- Outer skin of the pad that a standing user's chest leans on.
- Datum: the middle of the pad's rear face, which touches the user.
- Inside lies a horizontal 16 mm bar, its axis 40 mm ahead of the datum and 10 mm above it. Behind the bar are a plate and cushion, 80 mm high and up to 250 mm wide.
- A 10 mm foam layer lines the skin.
- The bar's width screws must stay reachable without unpicking a seam; 25 mm hook and loop tapes are available, 2 mm thick together.
- The user leans on it with up to 300 N. His chin and arms come close to the top edge.
- Sweat and daily disinfectant.
- 200 a year.

The cover has to wipe clean, feel soft at the edges and still open for the screws. I use 1 mm polyurethane leatherette, cut flat. It bends in one direction only, so a single rectangular piece 274 mm wide goes round the pad without darts.

In section it is a rounded wedge, about 80 mm deep. The rear face stands upright against the chest. The top falls away forwards, which leaves room for the chin and arms, and its corners are rounded by 24 and 40 mm. Inside the foam there is still space above, below and ahead of the bar for its screws.

The two ends meet underneath, out of the user's way, and overlap by 25 mm. The inner lip is set 3 mm higher, which is one thickness of cover and two of tape, so the lap closes flat. When the tape is opened, the front lifts.

CAD program (CadQuery, mm):

```python
"""Chest cover. The origin is the middle of its rear face; x points back toward the user, y up and z along the bar."""

from math import atan2, tan
import cadquery as cq

CLOTH = 1
NARROW_W = 25
TAPE_T = 1
PAD_W = 274
CHEST_SECTION = [(0, -64, 22), (0, 102, 24), (-80, 18, 40), (-78, -64, 22)]  # from the middle of the pad's back
LAP_ROOM = 3  # flat run between the front's lower bend and the lap, which closes on hook and loop tape: the front lifts, to reach the width screws


def bent(*corners):
    """A path through corners (x, y), rounded where a corner has a radius as its third number."""
    path = cq.Workplane("XY").moveTo(*corners[0])
    for before, (x, y, radius), after in zip(corners, corners[1:-1], corners[2:]):
        corner = cq.Vector(x, y)
        back = (cq.Vector(*before[:2]) - corner).normalized()
        ahead = (cq.Vector(*after[:2]) - corner).normalized()
        setback = radius / tan(back.getAngle(ahead) / 2)
        arc_start, arc_end = corner + back * setback, corner + ahead * setback
        path = path.lineTo(arc_start.x, arc_start.y).tangentArcPoint((arc_end.x, arc_end.y), relative=False)
    return path.lineTo(*corners[-1]).wire()


(_, heel, heel_r), ridge, brow, toe = CHEST_SECTION
lap = CLOTH + 2 * TAPE_T
lip = toe[0] + toe[2] * tan(atan2(brow[1] - toe[1], toe[0] - brow[0]) / 2) + LAP_ROOM
path = bent((lip, heel + lap), (0, heel + lap, heel_r), ridge, brow, toe, (lip + NARROW_W, toe[1]))

result = (
    cq.Workplane("YZ", origin=(lip, heel + lap + CLOTH / 2, 0))
    .rect(CLOTH, PAD_W)
    .sweep(path, transition="transformed")
)
```
